In a small tiltrotor drone, wings, rotor arms and battery tray meet in one piece behind the nose joint. 100 a year. Datum: x left, y aft from the nose tip, z up from the ground (mm).
- Wing spars, 8 mm tubes pulled out by hand: inner ends at (±26, 178.3, 58.4), running out 21.3° aft and 2.9° down to root ribs at x ±59.6. Each brings 6.2 N·m upward.
- Arm sockets, 16 mm spigots 31 long, from (±44, 171.8, 28) inward and 26.5° aft; 1.7 N·m each. A 3 × 2 notch in the inner end sets their angle.
- Battery tray, 41.4 square, axis through (0, 182.7, 62.1), falling 8° aft.
- Electronics drawer above it, 44 wide, screwed against faces at (±22, 176.5, 82.7).
- Front frame at y 166.2; skin inside radius about 45.
- M4 ball plunger at (0, 164.7, 22); contact board screws at (±11.8, 164, 35.5).
- The contact board's leads run aft through (0, 177.5, 34.5). The battery's latch, under the tray's floor, needs a way 16 wide and 4.8 deep below the tray.

The spars cannot run through, because the battery is in the way, so their bending has to go round it. I build a 2 mm bulkhead across the body, with a box of about 1.5 mm wall round the tray. The drawer's way thins its top to 0.7 mm in places, and the latch's way leaves it open 16 mm wide underneath.

Each spar gets a sleeve of 11.2 mm outside, reaching the root rib. The spar sits 36 mm deep in it, so 6.2 N·m becomes a couple of roughly 260 N. A 2.4 mm web above and below the sleeve leads that into the bulkhead. Over the drawer only an arch about 3 mm deep is left, so it gets a flange 64 mm wide and 14 mm long, bonded to the skin.

Gussets 2.4 mm thick tie the arm bores to the box, and a key at the bottom of each bore fits the socket's notch. Angled bores, webs and box in one piece suit PA12 sintered from powder. The process alone won't hold a sliding fit, so the sleeves are reamed to 8.1 mm in a jig. Sintering holds only about ±0.3, so a bore drawn at 8.1 could come out at 8.4, with nothing for the reamer to cut and the spar loose. I draw them at 7.7: even the widest, at 8.0, leaves the reamer 0.1. The bores are blind, and run 2 mm past the spar's end to take the reamer's bevelled tip, which doesn't cut to full size.

The part in build123d (millimetres):

```python
"""Socket block."""

import math
from functools import cache
from build123d import *

SKIN = 0.8  # wall of the body and the wings
BOND = 0.08  # bond line
PLAY = 0.2  # between sintered pieces that slide
SEAM = 0.4  # open joint at the nose and the wing roots
FUSELAGE = [(0, 45.5, 1.5), (4, 46.5, 8.8), (15, 49, 19), (40, 53, 31.7), (80, 57.5, 41.6), (120, 59.7, 46.2), (156, 60, 46.7), (185, 58.3, 45.6), (220, 54.6, 42.5),
            (260, 49, 37.3), (300, 44.2, 32.2), (360, 38.8, 26.5), (440, 35, 22.4), (500, 34.5, 20), (525, 36, 18), (542, 40, 13.5), (556, 45.5, 3)]
NOSE_SEAM, NOSE_Z, BODY_END = FUSELAGE[6][0], FUSELAGE[6][1], FUSELAGE[-1][0]
WING_ROOT = (62, 164, 56, 142, 43)
WING_TIP = (635, 396, 25, 101, 25)
ROOT_X, TIP_X = WING_ROOT[0], WING_TIP[0]
THICKNESS, CAMBER = 0.10, 0.023  # of the chord
REFLEX, CREST = 0.65, 0.075  # the mean line crosses the chord here, which trims the wing for half the payload; its height before scaling
TRAILING_EDGE = 0.8
STUB_X, STUB_ENDS, STUB_WALL = ROOT_X - SEAM, 17, 0.9
FILLET_ABOVE, FILLET_BELOW, FILLET_BEHIND = 15, 9, 18  # how far the root fillet runs out on the body
ROOT_RIB = 2
SPAR_LINE = 0.2
MAIN_SPAR = (8, 6.1, 26, 330)
SLEEVE_D, SLEEVE_BORE = 11.2, 7.7  # bore as sintered; reamed to 8.1, the sleeve places the spar
ARM_BORE = 12.5
ARM_SWEEP = 26.5
ARM_TIP = (197, 95.5, 28)
COLLAR_AT = 150
COLLAR_L = 11
SOCKET_L = 10
SPIGOT_L = 31
SPIGOT_D = 16
SOCKET_THROAT = 12
NOTCH_W, NOTCH_L = 3, 2  # notches in the ends of the tube and the socket clock what is bonded to them
LOCK_L = 9
LOCK_BORE = 43.6
LOCK_LUG = (6.1, 8.6)
DETENT_R, DETENT_GAP = 38, 0.1  # the plunger is screwed in to this gap from its track
PLUNGER_D = 4
PLUNGER_PILOT = 3.4
CONTACT_Z = 35.5
CONTACT_T = 1
BODY_CONTACT_SCREWS = [(-11.8, 0), (11.8, 0)]
TRAY_AT, TRAY_SLOPE = (0, 180, 42.8), 8
CELL_PITCH = 18.6
BATTERY_W = 39
TRAY_WALL = 1
TRAY_W = BATTERY_W + 2 * (PLAY + TRAY_WALL)
TRAY_LATCH = (9, 2.5, 20, 1.3)
TRAY_FINGER = 16
FRAME_T = 1.2
FRAME_Y = NOSE_SEAM + LOCK_L
BLOCK_Y, BLOCK_WEB, BLOCK_WALL, BLOCK_ARCH, GUSSET, SPAR_WEB = 188, (177.5, 179.5), 1.6, 3, (2.4, 32), (50, 2.4)  # spar web: (height, thickness)
ARCH_Y, ARCH_FLANGE = (171, 185), (64, 2.2)  # bonded to the skin over the electronics tray: (width, thickness)
SHELF_W = 41.6
SHELF_WIDTH = 44
SHELF_V = (-11, 58)
SHELF_SCREWS, SHELF_EAR_D, SHELF_EAR_T = [(-22, 39), (22, 39)], 5.2, 2  # (across, up)
BOARD_HOLES = 30.5
TAP_PILOT = 1.7
TAP_BOSS = 4.8
TAP_HEAD = 4.6


def sin(angle):
    return math.sin(math.radians(angle))


def cos(angle):
    return math.cos(math.radians(angle))


def faired(rows, at):
    """The values of a table at a place between its rows, on smooth curves that never overshoot them."""
    rates = [[(v - u) / (b[0] - a[0]) for u, v in zip(a[1:], b[1:])] for a, b in zip(rows, rows[1:])]
    slopes = [rates[0], *([2 * p * q / (p + q) if p * q > 0 else 0 for p, q in zip(a, b)] for a, b in zip(rates, rates[1:])), rates[-1]]
    k = max(0, min(sum(r[0] <= at for r in rows) - 1, len(rows) - 2))
    h = rows[k + 1][0] - rows[k][0]
    t = (at - rows[k][0]) / h
    return [(1 + 2 * t) * (1 - t) ** 2 * a + t * (1 - t) ** 2 * h * p + t * t * (3 - 2 * t) * b + t * t * (t - 1) * h * q
            for a, b, p, q in zip(rows[k][1:], rows[k + 1][1:], slopes[k], slopes[k + 1])]


def evenly(rows, count, scales):
    """That many rows at even steps along a table: a loft through uneven sections bulges."""
    run = [0]
    for a, b in zip(rows, rows[1:]):
        run.append(run[-1] + math.hypot(*((v - u) * k for u, v, k in zip(a, b, scales))))
    return [faired([(s, *r) for s, r in zip(run, rows)], run[-1] * k / (count - 1)) for k in range(count)]


def curve(points, closed=False):
    return Edge.make_spline([Vector(p) for p in points], periodic=closed, parameters=list(range(len(points) + closed)))


def closed(*runs):
    """A wire of smooth runs of points, joined by straight lines."""
    return Wire([e for run, after in zip(runs, runs[1:] + runs[:1]) for e in (curve(run), Edge.make_line(run[-1], after[0]))])


def slab(x=(-700, 700), y=(-50, 800), z=(-50, 200)):
    """All that lies between the given limits."""
    return Solid.make_box(x[1] - x[0], y[1] - y[0], z[1] - z[0], Plane((x[0], y[0], z[0])))


def station(y, wall=0.0):
    """Height of the centre and radius of the fuselage at y, that far under its surface."""
    def outside(at):
        z, area = faired([(r[0], r[1], r[2] ** 2) for r in FUSELAGE], at)
        return z, math.sqrt(max(area, 0))
    (z, r), (z0, r0), (z1, r1) = outside(y), outside(y - 0.5), outside(y + 0.5)
    return z, r - wall * math.hypot(1, abs(r1 - r0) + abs(z1 - z0))


@cache
def fuselage(y0, y1, wall=0.0):
    places = [y0]
    while places[-1] < y1:
        places.append(places[-1] + min(1 + 0.3 * min(places[-1], BODY_END - places[-1]), 14))
    places = [y0 + (y - y0) * (y1 - y0) / (places[-1] - y0) for y in places]
    return Solid.make_loft([Wire.make_circle(r, Plane((0, y, z), x_dir=(-1, 0, 0), z_dir=(0, 1, 0))) for y in places for z, r in [station(y, wall)]])


def aerofoil(f, chord, thickness=THICKNESS, camber=CAMBER):
    """Height of the mean line, and half the thickness, of the reflexed section at the fraction f of its chord."""
    return chord * camber * f * (1 - f) * (REFLEX - f) / CREST, chord * thickness * math.sqrt(f) * (1 - f) ** 1.35 / 0.68 + f * TRAILING_EDGE / 2


def wing_edges(x):
    _, y, z, chord, z_tail = (a + (b - a) * (x - ROOT_X) / (TIP_X - ROOT_X) for a, b in zip(WING_ROOT, WING_TIP))
    return Vector(x, y, z), Vector(x, y + chord, z_tail)


def wing_point(x, f, side=0):
    """A point of the left wing: on its top (1), its mean line (0) or its underside (-1)."""
    nose, tail = wing_edges(x)
    mean, half = aerofoil(f, tail.Y - nose.Y)
    return nose + (tail - nose) * f + Vector(0, 0, mean + side * half)


def on_body(y, z, wall=0.0):
    centre, r = station(y, wall)
    return Vector(math.sqrt(r * r - (z - centre) ** 2), y, z)


def arched(start, corner, end, steps):
    """Points at even steps on the parabola that rounds a corner."""
    points = [tuple(start * (1 - t) ** 2 + corner * 2 * t * (1 - t) + end * t * t) for t in (k / 20 for k in range(21))]
    return [Vector(p) for p in evenly(points, steps + 1, (1, 1, 1))]


def wing_stub(wall=0.0):
    """The left wing's root, which runs out into the body in a fillet."""
    runs = {1: [], -1: []}
    for k in range(13):
        f = 0.03 + 0.7 * (1 - cos(k * 7.5)) if wall else min(1 - cos(k * 7.5), 1)
        for side, spread in ((1, FILLET_ABOVE), (-1, FILLET_BELOW)):
            under = Vector(0, 0, -side * wall * 1.1)
            start = wing_point(STUB_X - ROOT_RIB * bool(wall), f, side) + under
            corner = wing_point(on_body(start.Y - 8, start.Z).X, f, side) + under
            run_out = Vector(0, FILLET_BEHIND * f ** 3, side * spread * min(1, 2.4 * math.sqrt(f)) * (1 - f ** 5))
            corner, foot = (on_body(p.Y, p.Z, wall * 1.2 + sunk) for p, sunk in ((corner, 0.1 - run_out.Z ** 2 / 120), (corner + run_out, 0.25)))
            run = arched(start, corner, foot, 4)[:3 if wall else 5]
            inward = run[2] - run[1] if wall else Vector(-1, 0, 0)
            runs[side].append([*run, run[-1] + inward * ((STUB_ENDS - run[-1].X) / inward.X)])
    skins = zip(zip(*runs[1]), zip(*runs[-1]))
    *fillet_rings, inner_end = [closed(top[::-1], bottom) if wall else closed(top[::-1] + bottom[1:]) for top, bottom in skins]
    return Solid(Shell([Face(fillet_rings[0]), *Shell.make_loft(fillet_rings).faces(), *Shell.make_loft([fillet_rings[-1], inner_end], ruled=True).faces(), Face(inner_end)]))


FOOT = (Align.CENTER, Align.CENTER, Align.MIN)
HEAD = (Align.CENTER, Align.CENTER, Align.MAX)


def at(plane, x=0.0, y=0.0, z=0.0):
    return plane.from_local_coords((x, y, z))


def shifted(plane, x=0.0, y=0.0, z=0.0):
    return Plane(at(plane, x, y, z), plane.x_dir, plane.z_dir)


def flip(v):
    return Vector(-v.X, v.Y, v.Z)


def both(plane):
    """A place on the left, and its twin on the right, for a piece that is symmetric about its own XZ plane."""
    return [plane.location, Plane(flip(plane.origin), flip(plane.x_dir), flip(plane.z_dir)).location]


def span_line(f):
    return (wing_point(TIP_X, f) - wing_point(ROOT_X, f)).normalized()


SPAR_WAY = span_line(SPAR_LINE)
ARM = Plane(ARM_TIP, (sin(ARM_SWEEP), cos(ARM_SWEEP), 0), (-cos(ARM_SWEEP), sin(ARM_SWEEP), 0))
SOCKET = ARM.offset(COLLAR_AT + COLLAR_L)
LOCK = Plane((0, NOSE_SEAM, NOSE_Z), (1, 0, 0), (0, 1, 0))  # its y points down
BODY_CONTACT = shifted(LOCK, 0, NOSE_Z - CONTACT_Z, LOCK_L - CONTACT_T)
PLUNGER = Plane(at(LOCK, 0, DETENT_R, LOCK_LUG[1] + DETENT_GAP), (1, 0, 0), (0, -1, 0))
TRAY = Plane(TRAY_AT, (1, 0, 0), (0, sin(TRAY_SLOPE), cos(TRAY_SLOPE)))
PACK = Plane(at(TRAY, 0, 0, BATTERY_W / 2), (-1, 0, 0), TRAY.y_dir)  # z along the battery, y up
SHELF = TRAY.offset(SHELF_W)
SHELF_EARS = [Plane(at(TRAY, u, SHELF_V[0], w), z_dir=TRAY.y_dir) for u, w in SHELF_SCREWS]


def spar_plane(x):
    return Plane(wing_point(x, SPAR_LINE), z_dir=SPAR_WAY)


def rod(plane, d, z0, z1):
    return Solid.make_cylinder(d / 2, z1 - z0, plane.offset(z0))


def tunnel(width, v0, v1):
    """The battery's rounded square, that wide, along the tray."""
    flat = Face.make_rect(width, width)
    return Solid.extrude(PACK.offset(v0) * flat.fillet_2d((width - CELL_PITCH) / 2, flat.vertices()), PACK.z_dir * (v1 - v0))


def notch(z, side=1, shrink=0.0):
    """What a notch takes from the wall of a tube at that end, on that side of x; shrunk, the key that fills it."""
    return slab(x=sorted((side * ARM_BORE / 3, side * SPIGOT_D)), y=(shrink - NOTCH_W / 2, NOTCH_W / 2 - shrink), z=(z - NOTCH_L + shrink, z + NOTCH_L - shrink))


front = FRAME_Y + FRAME_T
sockets, spars = ([Plane(p) for p in both(plane)] for plane in (SOCKET, spar_plane(MAIN_SPAR[2])))
with BuildPart() as block:  # carries the wings and the arms round the battery
    add(tunnel(TRAY_W + 2 * BLOCK_WALL, -25, 10) & slab(y=(NOSE_SEAM, BLOCK_Y)))
    with BuildSketch(LOCK.offset(BLOCK_WEB[0] - NOSE_SEAM)):
        Circle(LOCK_BORE + 4)
        with Locations((0, NOSE_Z - CONTACT_Z + 2)):
            SlotOverall(14, 8, mode=Mode.SUBTRACT)
    extrude(amount=BLOCK_WEB[1] - BLOCK_WEB[0])
    add([rod(p, SPIGOT_D + 4, SOCKET_L, SOCKET_L + SPIGOT_L + 1.2) for p in sockets])
    with Locations(*[Plane(at(p, z=SOCKET_L), p.z_dir, (0, 0, 1)) for p in sockets]):  # gussets take each arm's bending into the box
        Box(SPIGOT_L + 1, *GUSSET, align=(Align.MIN, Align.CENTER, Align.MIN))
    add([rod(ear, SHELF_EAR_D, SHELF_EAR_T, SHELF_EAR_T + 7) for ear in SHELF_EARS])
    add([rod(shifted(BODY_CONTACT, x, y), TAP_BOSS, CONTACT_T + FRAME_T, BLOCK_WEB[1] - BODY_CONTACT.origin.Y - 0.5) for x, y in BODY_CONTACT_SCREWS])
    add(slab(y=(front, BODY_END)), mode=Mode.INTERSECT)
    add(slab(x=(-ARCH_FLANGE[0] / 2, ARCH_FLANGE[0] / 2), y=ARCH_Y, z=(NOSE_Z, 2 * NOSE_Z)) - fuselage(FRAME_Y - 2, BLOCK_Y + 20, SKIN + ARCH_FLANGE[1]))  # the arch's flange
    add(rod(shifted(LOCK, 0, DETENT_R), 2 * PLUNGER_D, LOCK_L, BLOCK_WEB[1] - NOSE_SEAM - 0.5))
    add(fuselage(FRAME_Y - 2, BLOCK_Y + 20, SKIN + BOND), mode=Mode.INTERSECT)
    with BuildPart():  # each spar's sleeve reaches the root rib, and is bonded to it
        with Locations(Plane(spars[0].origin, SPAR_WAY, SPAR_WAY.cross(Vector(0, 0, 1)))):  # a web above and below it, bonded to the skin, takes its bending into the bulkhead
            Box(ROOT_X, *SPAR_WEB, align=(Align.MIN, Align.CENTER, Align.CENTER))
        add(fuselage(FRAME_Y - 2, BLOCK_Y + 20, SKIN + BOND) + wing_stub(STUB_WALL + 2 * BOND), mode=Mode.INTERSECT)
        mirror(about=Plane.YZ)
        add([rod(p, SLEEVE_D, -5, ROOT_X) for p in spars])
        add(slab(x=(BOND + ROOT_RIB - STUB_X, STUB_X - ROOT_RIB - BOND)), mode=Mode.INTERSECT)
    add(tunnel(TRAY_W + 2 * BOND, -30, 30), mode=Mode.SUBTRACT)
    with BuildPart(mode=Mode.SUBTRACT):  # the way of the electronics tray and its dampers' heads, under an arch that carries the wings' bending across
        with Locations(SHELF.offset(-PLAY)):
            Box(SHELF_WIDTH + 3 * PLAY, 60, 20, align=FOOT)
            with Locations(*[(way * BOARD_HOLES / 2, 0, -1) for way in (-1, 1)]):
                Box(TAP_HEAD, 60, 2, align=FOOT)
        add(fuselage(FRAME_Y - 2, BLOCK_Y + 20, SKIN + BLOCK_ARCH), mode=Mode.INTERSECT)
    add([rod(ear, TAP_PILOT, 0, 10) for ear in SHELF_EARS], mode=Mode.SUBTRACT)
    with Locations(shifted(TRAY, z=1)):
        Box(TRAY_FINGER, 50, TRAY_LATCH[1] + 4.5, align=HEAD, mode=Mode.SUBTRACT)  # the battery's latch dips here
    for p in sockets:  # a key at the bottom of each bore clocks the arm's socket
        add([rod(p, SPIGOT_D + 2 * BOND, 0, SOCKET_L + SPIGOT_L) - p * notch(SOCKET_L + SPIGOT_L, shrink=BOND), rod(p, SOCKET_THROAT, 0, SOCKET_L + SPIGOT_L + 3)], mode=Mode.SUBTRACT)
    add([rod(p, SLEEVE_BORE, -2, ROOT_X) for p in spars], mode=Mode.SUBTRACT)  # the reamer's tip runs out past the spar's end
    add([rod(shifted(BODY_CONTACT, x, y), TAP_PILOT, 0, 11) for x, y in BODY_CONTACT_SCREWS], mode=Mode.SUBTRACT)
    add(rod(PLUNGER, PLUNGER_PILOT, -20, 1), mode=Mode.SUBTRACT)

result = block.part
```
